This shaft drives the moving scroll of a dry vacuum pump round a circle of 2 mm radius, at 3,000 rpm. Millimetres run aft from the rear face of the crank bearings.

- On the crank axis: two bearings, 20 bore, from -28 to 0, with an M20 x 1 locknut, 6 thick, ahead of them. The scroll's floor is at -36.5, and its walls run from -43.8 to -72.8. A retainer with a 41 bore lies at 0 to 3.
- On the main axis: balance weight, 25 bore, 7 to 19.7; shim to 25; bearings, 25 bore and 17 wide, at 25 and 70, with a spacer between; spacer to 115; rotor, 24 bore, to 140; second weight, 24 bore, to 151.4; M20 x 1 locknut.
- The 6 mm keyways of weights and rotor face the crank's side.
- Loads: 1 N m; 390 N outward at the crank; thrust 880 N forward, 1,200 N aft.
- The shaft must draw out forward, leaving the main bearings behind.
- 20,000 hours; 3,000 a year.

To draw out forward, the shaft may only get thinner toward the rear. From a 32 mm collar it steps down to 25, 24 and an M20 thread. The collar's rear face takes the aft thrust, and the rear locknut the forward one.

Torque puts 1 / 0.002 = 500 N across the crank. With 390 N outward that makes 634 N, acting at most 92 mm ahead of the front main bearing's middle, at half the height of the scroll's walls. Bending there is 58,300 / 1,534 = 38 MPa. It is highest in the undercut of the crank pin, which is 19.4 mm across and 58.3 mm behind the load: 37,000 / 717 = 52 MPa. That too is little for 42CrMo4, so the bearings' bores set the diameters.

The load stands still on the main inner rings, so they do not creep on a push fit. Their seat is 24.99 mm and slides out of them. The crank seat is 20.01 mm, a light press.

The shaft is turned, with the crank pin chucked 2 mm off the axis, and the seats are ground. Undercuts at the shoulders let the wheel run out. Both keyways lie on the crank's side, so the weights cannot be fitted at a wrong angle. The rear one is 32 mm long and serves rotor and weight together.

The model, in CadQuery:

```python
"""Crankshaft. Z runs aft along the main axis, with the rear face of the crank bearings at z = 44 (HUB_Y); the crank points to +x."""

import cadquery as cq

THROW = 2
HUB_Y = 44
MAIN, CRANK = (25, 62, 17), (20, 47, 14)  # bearings: bore, outside, width
MAIN_Y = 69
SPACER_L = 28
MAIN_SEAT = MAIN[0] - 0.01
PIN_SEAT = CRANK[0] + 0.01
MAIN2_Y = MAIN_Y + MAIN[2] + SPACER_L
RETAINER_Y, MOTOR_Y = MAIN2_Y + MAIN[2], MAIN2_Y + MAIN[2] + SPACER_L
STACK_L = 25
WEIGHT_Y = 51
WEIGHT_T = (12.7, 11.4)
SHAFT_D = 24
SHOULDER_D = 26
SPACER_D = 32
NUT_D = 20
KEY_W = 6
KEY_DEEP = 3.5
ROTOR_SEAT = SHAFT_D - 0.04
NUT_Y = MOTOR_Y + STACK_L + WEIGHT_T[1]
KEYS = [(WEIGHT_Y + 1, 10, MAIN[0]), (MOTOR_Y + 2, 32, SHAFT_D)]  # start, length, shaft diameter


def spin(points, x=0):
    """Revolves a profile of (radius, length) about the upright axis at x."""
    return cq.Workplane("XZ", origin=(x, 0, 0)).polyline(points).close().revolve(360, (0, 0, 0), (0, 1, 0))


PIN_Y, RELIEF, UNDERCUT = HUB_Y - 2 * CRANK[2], 0.8, 0.3
CRANK_PIN = [(NUT_D / 2 - 1, PIN_Y - 7), (NUT_D / 2, PIN_Y - 6), (NUT_D / 2, PIN_Y - 1.5), (NUT_D / 2 - RELIEF, PIN_Y - 1.5), (NUT_D / 2 - RELIEF, PIN_Y + 0.5),
             (PIN_SEAT / 2, PIN_Y + 0.5), (PIN_SEAT / 2, HUB_Y - 2), (CRANK[0] / 2 - UNDERCUT, HUB_Y - 2), (CRANK[0] / 2 - UNDERCUT, HUB_Y), (SHOULDER_D / 2, HUB_Y), (SHOULDER_D / 2, HUB_Y + 2)]
SHAFT = [(SPACER_D / 2, HUB_Y + 2), (SPACER_D / 2, WEIGHT_Y), (MAIN[0] / 2 - UNDERCUT, WEIGHT_Y), (MAIN[0] / 2 - UNDERCUT, WEIGHT_Y + 2), (MAIN_SEAT / 2, WEIGHT_Y + 2),
         (MAIN_SEAT / 2, RETAINER_Y), (ROTOR_SEAT / 2, RETAINER_Y + 2), (ROTOR_SEAT / 2, NUT_Y - 1),
         (NUT_D / 2 - RELIEF, NUT_Y - 1), (NUT_D / 2 - RELIEF, NUT_Y + 1), (NUT_D / 2, NUT_Y + 1), (NUT_D / 2, NUT_Y + 8), (NUT_D / 2 - 1, NUT_Y + 9)]

part = spin([(0, SHAFT[0][1]), *SHAFT, (0, SHAFT[-1][1])])
part = part.union(spin([(0, CRANK_PIN[0][1]), *CRANK_PIN, (0, CRANK_PIN[-1][1])], THROW))
for start, length, d in KEYS:
    keyway = (
        cq.Workplane("YZ", origin=(d / 2 - KEY_DEEP, 0, 0))
        .center(0, start + length / 2)
        .slot2D(length, KEY_W, 90)
        .extrude(KEY_W)
    )
    part = part.cut(keyway)

result = part
```
